A row of screws holds a tube of a robot arm to the joint inside it. Something has to cover their heads, keep splashes out and come off for repairs without tools that could scratch the paint.

- Tube: 84 mm outside, with a groove 7.5 mm wide and 0.7 mm deep all round. Datum: the groove's middle.
- In the groove's floor: eight countersunk M3 screws in holes 6.9 mm across, on that middle line. The heads lie 0.2 mm under the floor.
- The cover goes on after the screws, over the assembled arm, which is up to 390 mm round on the way.
- IP54, damp, wiped with cleaning agents; hands and cloth rub over it.
- Black.
- 3,000 a year.

An elastic ring needs no fastening: it is stretched over the tube and shrinks into the groove. Silicone keeps its stretch for years and stands cleaning agents. Cutting rings from extruded tube needs no mould, only a die for the profile.

The free bore is 79 mm, against 82.6 mm at the groove's floor, so a band of exactly that size stays about 5% stretched and presses on the floor. Extruded tube needs that much, because its bore varies by about 1.3 mm either way at this size: at least 2.3 mm of stretch is left. With a free bore of 81.8 mm, a band that comes out at 83.1 mm lies 0.5 mm loose and seals nothing. The width is cut at 7.5 mm, the same as the groove's, because the stretched band narrows to 7.3 mm. To pass 390 mm of arm it stretches by 57%, which silicone takes and springs back from.

It is 1.4 mm thick, twice the groove's depth. Half of it stands proud, where a fingertip can roll it out for a repair.

At 7.3 mm wide it drops into the groove with 0.1 mm on each side. That leaves only 0.2 mm of contact beyond the edges of the screw holes, and 0.1 mm at one edge when the band lies against the groove's other wall, so the seal there has to be proved in a spray test.

CAD program (CadQuery, mm):

```python
"""Band 84."""

import cadquery as cq

OUTER = 84  # of the tube ends that meet under the band
BAND = 7.5  # width
GROOVE_DEPTH, BAND_THICKNESS, BAND_STRETCH = 0.7, 1.4, 3.6  # a band is drawn at its free bore, that much under its groove

bore = OUTER - 2 * GROOVE_DEPTH - BAND_STRETCH

# as wide as the groove; it narrows when stretched
result = (
    cq.Workplane("XY", origin=(0, 0, -BAND / 2))
    .circle(bore / 2 + BAND_THICKNESS)
    .circle(bore / 2)
    .extrude(BAND)
)
```
